A 59 × 41 × 21 mm camera of up to 100 g must be held from one side by a tilt motor, with its shutter (top, y below −15) and front button (11 mm across at y = −18, z = −10) free. The datum lies 2 mm behind the middle of the camera's back, x forward and y toward the motor: the lens, 22 mm across, is at y = 15, z = 7.5, and the motor's face is at y = 32.8, its axis at x = 14.2, with four M3 threads on a 12 mm circle; the motor is 27.6 mm across, and its 3 mm shaft stands 1 mm out of that face. A rear frame hooks in at x = 10 to 16 above and below by sliding 5 mm toward the motor, and is screwed at (y 34.3, z −20) and from above at (x 12.2, y 33); a 20 × 15 mm sensor board with two M2 holes rides along, and fixed flanges from y = 41 outward must stop tilt at ±100°; their end faces lie in planes that pass behind the motor's axis, 11.5 mm from it above and 5.2 mm below, and run back at 10° from upright, the upper one going up and the lower one going down. Expect 10 N at the camera, and 200 a year.

Since the motor holds one side only, the load runs from a 3 mm side plate into 2 mm shelves and a front wall. I print the cage in PETG on that front wall, so the layers run from plate to shelves without a joint.

The upper shelf ends at y = −4.5 and leaves the shutter free. The lower one runs on to y = −16, nearer under the shutter's press. The front wall stops at y = −9, with a sloped wing below the button. Both shelves are notched for the frame's hooks.

Two rails carry the camera, and a bar 4 mm ahead of it backs a foam pad that removes its play fore and aft.

The sensor lies in a pocket under the lens, behind guards that keep the camera off it.

A finger reaches 12.5 mm beyond the side plate, to y = 45.3. It overlaps the flanges by 4.3 mm and also carries the sensor's tied lead.

The part in CadQuery (millimetres):

```python
"""Cage body. Origin: 2 mm behind the middle of the camera's back; x forward, y toward the motor, z up."""

from math import cos, radians, sin
import cadquery as cq

WALL = 2.0
PUSH = 0.2  # a side, between prints that push together
M3_CLEAR = 3.4
M3_SINK = 6.8
M2_INSERT = 3.0
INSERT_L = 4.0
TIE_BAR = 3.4
TIE_SLOT = (1.4, 3.2)
SHAFT_D = 3.0
BELL_HOLES = [(6 * cos(radians(a)), 6 * sin(radians(a))) for a in (45, 135, 225, 315)]
SEAT_T = 3.0
RUN_D = 29.0
FINGER_ZS = (-5.2, 11.5)
FINGER_T = 7.5
FINGER_L = 12.5
LEAD_WINDOW = (8.0, 5.2)  # the sensor's plug passes it
PITCH_X = 33.2  # through the centre of mass of cage and camera; like FRAME_X, it counts from the whole gimbal's origin
CAMERA_W, CAMERA_H, CAMERA_T, CAMERA_PLAY = 59.0, 41.0, 21.0, 0.3
LENS_Y = 15.0
LENS_Z = 7.5
LENS_D = 22.0
LENS_PLAY = 0.8
NEST_W, NEST_H = CAMERA_W + 2 * CAMERA_PLAY, CAMERA_H + 2 * CAMERA_PLAY
FRAME_X = 19.0
FRAME_T = 3.8
FRAME_R = 2.5
LUG_Y, LUG_Z, LUG_D = 34.3, -20.0, 7.2
BLOCK_YS, BLOCK_Z, BLOCK_L = (32.3, 38.0), -25.5, 8.0
CAGE_L, FRONT_END, WING_H = 32.0, -9.0, 5.8  # the front wall
SHELF_ENDS = {1: -4.5, -1: -16.0}  # above, it leaves the shutter free; below, it takes the shutter's press
HOOK_X = 10.0
HOOK_TIP = 16.0
HOOK_L = 5.0
TOP_SCREW, TOP_TAB_Y, TOP_BOSS = (12.2, 33.0), 20.0, 6.4  # the frame's second screw
CAMERA_PAD_Y = -3.0
CAMERA_PAD_GAP = 4.0
GUARD_GAP, FINGER_TIE = 0.5, 8.7
SENSOR_L = 20.0
SENSOR_W = 15.0
SENSOR_X = 28.0
SENSOR_Y = 18.5
SENSOR_Z = -12.8
SENSOR_HOLES = [(-7.3, -5.0), (-7.3, 5.0)]


def block(xs, ys, zs):
    """A box between two values on each axis."""
    middle = tuple(sum(ends) / 2 for ends in (xs, ys, zs))
    return cq.Workplane().box(*(abs(b - a) for a, b in (xs, ys, zs))).translate(middle)


def about(middle, size):
    return middle - size / 2, middle + size / 2


def tie_slots(body, x, y):
    """Two slots through a wall, either side of a cable tie's bar; x is the wall's front, y the tie's middle."""
    for side in (-1, 1):
        z = side * (TIE_BAR + TIE_SLOT[0]) / 2
        body = body.cut(block((x - WALL, x), about(y, TIE_SLOT[1]), about(z, TIE_SLOT[0])))
    return body


def bell_seat(body, x, y):
    """Four countersunk holes and the pilot for the shaft's end; the bell's face lies at y, its axis at x."""
    pilot = cq.Workplane("XZ", origin=(x, y, 0)).circle(SHAFT_D / 2 + PUSH).extrude(1.2)
    return (
        body.cut(pilot)
        .copyWorkplane(cq.Workplane("XZ", origin=(x, y - SEAT_T, 0)))
        .pushPoints(BELL_HOLES)
        .cskHole(M3_CLEAR, M3_SINK, 90, SEAT_T)
    )


inner, top, face, wall = NEST_W / 2, NEST_H / 2 + WALL, WALL + CAMERA_T, CAGE_L - WALL
outer, axis = inner + SEAT_T, PITCH_X - FRAME_X

# Side plate, and the front wall with its wing under the mode button
cage = block((WALL, CAGE_L), (inner, outer), (-top, top))
front = [(outer, -top), (outer, top), (FRONT_END, top), (FRONT_END, 2 * WING_H - top), (SHELF_ENDS[-1], WING_H - top), (SHELF_ENDS[-1], -top)]
cage = cage.union(cq.Workplane("YZ", origin=(wall, 0, 0)).polyline(front).close().extrude(WALL))

# Shelves above and below the camera, notched for the frame's hooks
for side, end in SHELF_ENDS.items():
    layer = (side * NEST_H / 2, side * top)
    cage = cage.union(block((FRAME_T + PUSH, CAGE_L), (end, outer), layer))
    cage = cage.cut(block((HOOK_X, HOOK_TIP + 2 * PUSH), (end, end + HOOK_L + PUSH), layer))
cage = cage.edges("|X and >Y and >Z").fillet(FRAME_R)
cage = cage.faces(">X").edges().chamfer(0.5)

# Two rails that the camera stands on, level with the sensor
for y in (SHELF_ENDS[-1] + HOOK_L + WALL, inner - 2 * WALL):
    cage = cage.union(block((FRAME_T + PUSH, wall), about(y, WALL), (-NEST_H / 2, -CAMERA_H / 2)))

# Bar behind the pad, which presses on the camera's middle
cage = cage.union(block((face + CAMERA_PAD_GAP, wall), (FRONT_END, 2 * CAMERA_PAD_Y - FRONT_END), about(0, NEST_H)))

# Sensor's pocket: its seat, two guards that keep the camera off it, and the plug's window
left, over = SENSOR_Y - SENSOR_L / 2 - 0.5, SENSOR_Z + SENSOR_W / 2 + 0.5
cage = (
    cage.union(block((SENSOR_X, wall), (left, inner), (-NEST_H / 2, over)))
    .union(block((face + GUARD_GAP, wall), (left - WALL, left), (-NEST_H / 2, over)))
    .union(block((face + GUARD_GAP, wall), (inner - WALL, inner), (over, NEST_H / 2)))
    .cut(block((SENSOR_X - LEAD_WINDOW[1], SENSOR_X), (inner, outer), about(SENSOR_Z, LEAD_WINDOW[0])))
)
cage = cage.cut(
    cq.Workplane("YZ", origin=(SENSOR_X, SENSOR_Y, SENSOR_Z))
    .pushPoints(SENSOR_HOLES)
    .circle(M2_INSERT / 2)
    .extrude(CAGE_L - SENSOR_X)
)

# Opening for the lens
cage = cage.cut(
    cq.Workplane("YZ", origin=(face, LENS_Y, LENS_Z)).circle(LENS_D / 2 + LENS_PLAY).extrude(CAGE_L - face)
)

# Finger: it stops the pitch axis both ways, and the sensor's lead is tied to it
cage = (
    cage.union(block((CAGE_L - FINGER_T, CAGE_L), (inner + WALL, outer + FINGER_L), FINGER_ZS))
    .cut(cq.Workplane("XZ", origin=(axis, outer, 0)).circle(RUN_D / 2).extrude(-FINGER_L))
    .cut(block((axis, wall), about(outer + FINGER_TIE, TIE_SLOT[1]), about(0, TIE_BAR + 2 * TIE_SLOT[0])))
)
cage = tie_slots(cage, CAGE_L, outer + FINGER_TIE)

# Block for the frame's corner screw
(near, far), crown = BLOCK_YS, LUG_Z + LUG_D / 2
full = [(near, BLOCK_Z), (far, BLOCK_Z), (far, crown), (near, crown)]
thin = [(near, -top), (outer, -top), (outer, crown), (near, crown)]
cage = cage.union(cq.Workplane("YZ", origin=(WALL, 0, 0)).polyline(full).close().extrude(BLOCK_L))
cage = cage.union(
    cq.Workplane("YZ", origin=(WALL + BLOCK_L, 0, 0))
    .polyline(full)
    .close()
    .workplane(offset=far - near)
    .polyline(thin)
    .close()
    .loft()
)
cage = cage.cut(cq.Workplane("YZ", origin=(WALL, LUG_Y, LUG_Z)).circle(M2_INSERT / 2).extrude(INSERT_L + 1.2))

# Boss for its top screw, and room for its tab to slide in
(rear, ahead), far = about(TOP_SCREW[0], TOP_BOSS), TOP_SCREW[1] + TOP_BOSS / 2
boss = [(rear, outer), (rear, far), (ahead, far), (ahead + far - outer, outer)]
cage = (
    cage.union(cq.Workplane("XY", origin=(0, 0, NEST_H / 2)).polyline(boss).close().extrude(-TOP_BOSS))
    .cut(block((0, HOOK_TIP + 2 * PUSH), (TOP_TAB_Y - HOOK_L - 1, far), (NEST_H / 2, top)))
    .cut(cq.Workplane("XY", origin=(*TOP_SCREW, NEST_H / 2)).circle(M2_INSERT / 2).extrude(-(INSERT_L + 1.2)))
)
cage = bell_seat(cage, axis, outer)

result = cage
```
